This shaft carries one driven wheel of a rail cart between two bearings and takes torque from its inner end. Distances are from the wheel's middle plane.

- Wheel: bore 90 mm, 100 mm wide, pressed on with 0.09 mm interference and a 25 × 14 × 80 key.
- Bearings: 80 mm bore, from 70 to 103 mm on each side, each held by an M75 × 2 locknut 13 mm wide.
- Seals on a 100 mm track, between wheel and bearing. On the outer side a loose sleeve provides it.
- Inner end: a seal on 70 mm diameter beyond the nut, then a coupling with a 60 mm bore from 150 to 220 mm, 0.05 mm tight, key 18 × 11 × 63.
- Load: 78 kN on the wheel, with 7.8 kN sideways at 175 mm radius. Torque up to 2,200 N m if one wheel alone grips.
- 200 a year.

Bending peaks under the wheel. With the bearings' centres 173 mm apart, 78 kN gives 3.4 kN m and the side thrust adds 0.7. On 90 mm, less the keyway, that is about 64 MPa. Torque governs the 60 mm end: 2,200 N m makes 56 MPa of shear at its keyway. The bending reverses at every turn, so I use heat-treated 42CrMo4, turned from bar.

The diameters step down both ways from a 100 mm collar, so everything slides on from its own end. The collar is the wheel's stop, the inner bearing's shoulder and the inner seal's track in one. The wheel and bearing seats end 1 mm short of the parts on them, so that sleeve and nuts clamp the parts and not the shaft.

Each thread ends in a relief groove 4 mm wide and 72 mm in diameter, where the tool runs out. The fits and both seal tracks are ground. Each ground diameter meets its shoulder in a radius of 0.8 mm, because a grinding wheel cannot cut a sharp corner and reversing bending starts cracks there. The chamfers in the bores, 1 mm or more, clear it.

The model, in build123d:

```python
"""Driven shaft."""

from build123d import *

KEYS = {19: (6, 6, 3.5, 2.8), 20: (6, 6, 3.5, 2.8), 28: (8, 7, 4, 3.3), 30: (8, 7, 4, 3.3), 40: (12, 8, 5, 3.3),
        60: (18, 11, 7, 4.4), 75: (20, 12, 7.5, 4.9), 80: (22, 9, 6.2, 2.9), 90: (25, 14, 9, 5.4)}  # DIN 6885, at 80 its low form: width, height, depth in shaft and hub
TIGHT = 0.09
COUPLING_TIGHT = 0.05  # interference of the gear couplings' thin, keyed hubs (H7/s6)
ROLLER_SNUG = 0.025
WHEEL_W = 100
WHEEL_BORE = 90
BEARING_D = 80
BEARING_W = 33
BEARING_AT = 70
SEAL_D = 100
NUT_THREAD = 75
SHAFT_END = 118
LAND_D, LAND_END, COUPLING_BORE, COUPLING_L = 70, 150, 60, 70  # the driven shaft's inner end
WHEEL_KEY_L = 80
COUPLING_KEY_L = 63
SHOULDER_R = 0.8  # in the inner corners; the chamfers in the bores, 1 mm or more, clear it
UP = (0, 0, 1)
SIDES = (-1, 1)


def outline(points):
    """A face through corners (x, y), or (x, y, radius) where the corner is rounded."""
    if sum(a[0] * b[1] - a[1] * b[0] for a, b in zip(points, points[1:] + points[:1])) < 0:
        points = points[::-1]
    with BuildSketch() as face:
        with BuildLine():
            Polyline(*[p[:2] for p in points], close=True)
        make_face()
        for x, y, *radius in points:
            if radius:
                fillet(face.vertices().sort_by_distance((x, y, 0))[0], radius[0])
    return face.sketch


def section(points):
    """The half section (r, z) of a round piece."""
    return Plane.XZ * outline(points)


def stepped(steps, edge=1):
    """The half section of a shaft from steps (diameter, from, to), with a lead-in on each step's free corner and a radius in its inner one."""
    points = [(0, steps[0][1])]
    for k, (d, start, end) in enumerate(steps):
        before, after = (steps[k - 1][0] if k else 0), (steps[k + 1][0] if k + 1 < len(steps) else 0)
        inner = () if d == NUT_THREAD else (SHOULDER_R,)  # a thread's inner corner is cut away by its relief groove
        points += [(d / 2 - edge, start), (d / 2, start + edge)] if d - before > 2 * edge + 1.5 else [(d / 2, start, *inner)]
        points += [(d / 2, end - edge), (d / 2 - edge, end)] if d - after > 2 * edge + 1.5 else [(d / 2, end, *inner)]
    return points + [(0, steps[-1][2])]


def shaft_keyway(d, middle, length):
    """The closed keyway on the +x side of a shaft along z."""
    width, _, deep, _ = KEYS[d]
    with BuildPart() as pocket:
        with BuildSketch(Plane((d / 2 - deep, 0, middle), x_dir=UP, z_dir=(1, 0, 0))):
            SlotOverall(length, width)
        extrude(amount=2 * deep)
    return pocket.part


HALF_W = WHEEL_W / 2
SEAT_END = BEARING_AT + BEARING_W - 1
RELIEF_W, RELIEF_D = 4, NUT_THREAD - 3  # the thread runs out here


def wheel_shaft_steps(driven):
    seat = BEARING_D + ROLLER_SNUG
    stub = [(COUPLING_BORE + COUPLING_TIGHT, -LAND_END - COUPLING_L, -LAND_END), (LAND_D, -LAND_END, -SHAFT_END)] if driven else []
    return stub + [(NUT_THREAD, -SHAFT_END, -SEAT_END), (seat, -SEAT_END, -BEARING_AT), (SEAL_D, -BEARING_AT, -HALF_W), (WHEEL_BORE + TIGHT, -HALF_W, HALF_W - 1),
                   (seat, HALF_W - 1, SEAT_END), (NUT_THREAD, SEAT_END, SHAFT_END)]


driven = True

with BuildPart() as shaft:
    revolve(section(stepped(wheel_shaft_steps(driven))), Axis.Z)
    for s in SIDES:
        revolve(section([(r / 2, s * z) for r, z in ((RELIEF_D, SEAT_END), (NUT_THREAD + 1, SEAT_END), (NUT_THREAD + 1, SEAT_END + RELIEF_W), (RELIEF_D, SEAT_END + RELIEF_W))]),
                Axis.Z, mode=Mode.SUBTRACT)
    add(shaft_keyway(WHEEL_BORE, 0, WHEEL_KEY_L), mode=Mode.SUBTRACT)
    if driven:
        add(shaft_keyway(COUPLING_BORE, -LAND_END - COUPLING_L / 2, COUPLING_KEY_L), mode=Mode.SUBTRACT)

result = shaft.part
```
